- Datum: plate centre, x sideways, y rearward, mm.
- The rider of a small flying platform stands on this plate: 1080 N, at times on one foot, on mats 130×330 at x ±197.
- It also closes the frame over four arms on the diagonals: M8 at 115 and 335 out, 51 either side; 4.3 kN per outer root, shared with a floor below; sheet webs beside each arm carry the shear from outer to inner root, their flanges clamped under this plate by the same M8.
- Posts Ø35 at (±80,±310); clamp flanges on top, M5 at ±24.
- Walls below: M5 (±165,±286); M4 (±277,0/±140); 3.5 mm screws (0,±337), (±170,±313).
- Hand access to electronics at (0,0) and (0,±202), under lids with M4 at (±66,0), (0,±56); the end lids are turned 90°.
- Radios below (0,±104), M4 x±18, aerial sockets Ø6.35 passing up at their centres; satellite receiver (0,303), x±16, with lead; sensor hood, 3.5 mm screws (±40,−312±10), leads at (0,−302).
- Guard tubes pass at deck height, 359 from the centre on each diagonal.
- Outdoors; 60 a year.

The guard tubes set the outline. A plain 580 × 690 mm rectangle would run into them, so I cut 140 mm off each corner. The edge then lies 350 mm out on the diagonal, 9 mm from the tube.

At 60 a year, 3 mm 6061-T6 plate, laser-cut and painted, is enough: all features are through-cuts. The arm screws and wall screws hold the plate along lines near the mats, so the feet don't stand on one wide free span.

Access is through three openings of 116 × 96 mm with 6 mm corners. Their lids' nuts are pressed into 5.4 mm holes, 8 mm outside the opening's edge, so a lid comes off from above with one key. The outer nuts of the post clamps are pressed in too. Post holes are 36.5 mm, leaving the clamps to locate the posts. The hood's leads share one 17 mm hole, sized for a grommet.

The part in build123d (millimetres):

```python
"""Deck plate."""

import math
from build123d import *

ROTOR_XY = 825
ROTOR_R = ROTOR_XY * math.sqrt(2)
PLATE_T = 3
CLEAR = {3: 3.4, 4: 4.5, 5: 5.5, 6: 6.6, 8: 9.0}
CLINCH_HOLE = {3: 4.2, 4: 5.4, 5: 6.4}
CLAMP_U = (110, -110, -395)                     # along the arm, from the rotor's axis
DOWEL_R = (115, ROTOR_R + CLAMP_U[0])
ROOT_R = (DOWEL_R[0], 335)
ROOT_SCREW_X = 51
POST_X = 80
POST_Y = 310
POST_D = 35
POST_HOLE = POST_D + 1.5
FLANGE_SCREW = 24
FLANGE_HOLE = 6
DECK_X, DECK_Y, DECK_CORNER = 290, 345, 140
HATCH_OPENING = (116, 96)
HATCH_Y = 202
HATCH_SCREW = (66, 56)
PANEL_SCREW_IN = 13
PANEL_SCREW_Y = (-140, 0, 140)
BULKHEAD_Y = 274
BULKHEAD_END_X = 165
BULKHEAD_SCREW_X = [side * x for side in (1, -1) for x in (POST_X - FLANGE_SCREW, POST_X + FLANGE_SCREW, BULKHEAD_END_X)]
BULKHEAD_SCREW_IN = POST_Y - FLANGE_SCREW - BULKHEAD_Y
COVER_SCREWS = [(-170, -313), (0, -DECK_Y + 8), (170, -313)]
HOOD_Y = -304
HOOD_SCREW = (40, 10, (0, -8))
HOOD_WAY = (0, -302)
HOOD_WAY_D = 17
RADIO_Y = 104
RADIO_SCREW = 18
GNSS_Y = 303
GNSS_SCREW = 16
WAY_D = 8
QUADRANTS = [(1, 1), (-1, 1), (-1, -1), (1, -1)]


def polar(radius, angle):
    return radius * math.cos(math.radians(angle)), radius * math.sin(math.radians(angle))


def corners(x, y, about=(0, 0)):
    return [(about[0] + sx * x, about[1] + sy * y) for sx, sy in QUADRANTS]


def pair(x=0, y=0, about=(0, 0)):
    return [(about[0] + s * x, about[1] + s * y) for s in (1, -1)]


def on_arm(radius, aside, angle=45):
    """A place beside an arm's axis, seen from above."""
    along, side = polar(radius, angle), polar(aside, angle + 90)
    return along[0] + side[0], along[1] + side[1]


def turned(points):
    """The points of one half, and the same turned half round to the other."""
    return [(s * x, s * y) for s in (1, -1) for x, y in points]


POSTS = corners(POST_X, POST_Y)
ROOT_SCREWS = [on_arm(r, v, 45 + 90 * k) for k in range(4) for r in ROOT_R for v in (-ROOT_SCREW_X, ROOT_SCREW_X)]
FLANGE_SCREWS = [p for post in POSTS for p in corners(FLANGE_SCREW, FLANGE_SCREW, post)]
FLANGE_NUTS = [(x, y) for x, y in FLANGE_SCREWS if abs(y) > POST_Y]  # the inner screws have their nuts in the bulkheads
BULKHEAD_SCREWS = turned([(x, BULKHEAD_Y + BULKHEAD_SCREW_IN) for x in BULKHEAD_SCREW_X])
PANEL_SCREWS = turned([(DECK_X - PANEL_SCREW_IN, y) for y in PANEL_SCREW_Y])
HATCHES = [Pos(0, 0), *(Pos(0, side * HATCH_Y) * Rot(0, 0, 90) for side in (-1, 1))]
HATCH_SCREWS = [*pair(HATCH_SCREW[0]), *pair(y=HATCH_SCREW[1])]
GNSS_SCREWS = pair(GNSS_SCREW, about=(0, GNSS_Y))
HOOD_SCREWS = [(x, HOOD_Y + y) for x, y in corners(*HOOD_SCREW)]
RADIO_SCREWS = turned(pair(RADIO_SCREW, about=(0, RADIO_Y)))


def holes(points, d):
    """Round holes in the sketch that is being drawn."""
    with Locations(*points):
        Circle(d / 2, mode=Mode.SUBTRACT)


def flat(sketch, t):
    with BuildPart() as part:
        extrude(sketch, t)
    return part.part


def frame_plan():
    """What deck and floor have in common."""
    with BuildSketch() as plan:
        Rectangle(2 * DECK_X, 2 * DECK_Y)
        chamfer(plan.vertices(), DECK_CORNER)
        fillet(plan.vertices(), 10)
        holes(POSTS, POST_HOLE)
        holes(ROOT_SCREWS, CLEAR[8])
        holes(FLANGE_NUTS, CLINCH_HOLE[5])
        holes(BULKHEAD_SCREWS, FLANGE_HOLE)
        holes(PANEL_SCREWS, CLEAR[4])
        holes(turned(COVER_SCREWS), CLEAR[4])
    return plan.sketch


with BuildSketch() as plan:
    add(frame_plan())
    holes([*GNSS_SCREWS, *RADIO_SCREWS, *HOOD_SCREWS], CLEAR[4])
    holes([(0, GNSS_Y), *pair(y=RADIO_Y)], WAY_D)
    holes([HOOD_WAY], HOOD_WAY_D)
    with Locations(*HATCHES):
        RectangleRounded(*HATCH_OPENING, 6, mode=Mode.SUBTRACT)
        holes(HATCH_SCREWS, CLINCH_HOLE[4])

result = flat(plan.sketch, PLATE_T)
```
